Each rotor boom of a drone hangs in two split clamps, 222 mm apart, under the wing. This part is a clamp's removable lower half. The datum is the boom's axis, z up.

- Boom: tube of 20 mm outside diameter.
- Upper half: a face of 20 mm along the boom and 42 mm across, at z = +0.25 mm, with two M4 threaded inserts, 6 mm long, at 15.5 mm to each side.
- It must close on the tube before the two halves meet.
- Screws: M4 × 16 cap heads from below; no head may stand proud.
- Load: a rotor lifts 66 N at 424 mm beyond the far clamp, so this one is pushed down with 66 × 424 / 222 = 126 N.
- Outdoors, opened for service.
- 400 a year, all alike.

A load of 126 N is low enough for printed nylon, and 400 small blocks fit in a few builds without a mould.

The cap repeats the upper half's plan, 20 × 42 mm. Its top face lies 0.25 mm below the boom's axis. That leaves a 0.5 mm split, so the screws clamp the tube and not the faces.

The block is 16 mm deep, which leaves 6.25 mm of nylon under the tube. Taken as a beam between the screws with the load in its middle, it sees 126 × 31 / 4 = 980 N mm. On a 20 × 6.25 mm section that is 7.5 MPa, against about 42 MPa; the screws' own pull comes on top, so they are tightened lightly.

Counterbores 7 mm deep hide the heads and leave 9 mm under them. An M4 × 16 then reaches 6.5 mm past the split, through the whole insert. The lower edges have a 1 mm chamfer.

CAD program (OpenSCAD, mm):

```openscad
// Boom cap.

$fn = 96;

CLEAR_4 = 4.5;  // M4 clearance hole, ISO 273
BOOM_D = 20;
CAP_HEIGHT = 16;
CAP_GRIP = 9;
CLAMP_LENGTH = 20;
CLAMP_WIDTH = 42;
CLAMP_SCREW_Y = 15.5;
SPLIT = 0.5;

CORNER_R = 5;
CHAMFER = 1;
COUNTERBORE_R = 3.8;
eps = 0.01;

// Rounded block standing on z = 0, chamfered around its bottom face
module cap_block() {
    hull()
        for (x = [-1, 1], y = [-1, 1])
            translate([x * (CLAMP_LENGTH / 2 - CORNER_R), y * (CLAMP_WIDTH / 2 - CORNER_R), 0]) {
                cylinder(r1 = CORNER_R - CHAMFER, r2 = CORNER_R, h = CHAMFER);
                translate([0, 0, CHAMFER])
                    cylinder(r = CORNER_R, h = CAP_HEIGHT - CHAMFER);
            }
}

// Screw hole with its counterbore opening at z = 0
module screw_hole() {
    translate([0, 0, -eps]) {
        cylinder(d = CLEAR_4, h = CAP_HEIGHT + 2 * eps);
        cylinder(r = COUNTERBORE_R, h = CAP_HEIGHT - CAP_GRIP + eps);
    }
}

difference() {
    translate([0, 0, -SPLIT / 2 - CAP_HEIGHT])
        difference() {
            cap_block();
            for (y = [-1, 1])
                translate([0, y * CLAMP_SCREW_Y, 0])
                    screw_hole();
        }
    rotate([0, 90, 0])
        cylinder(d = BOOM_D, h = 2 * CLAMP_LENGTH, center = true);
}
```
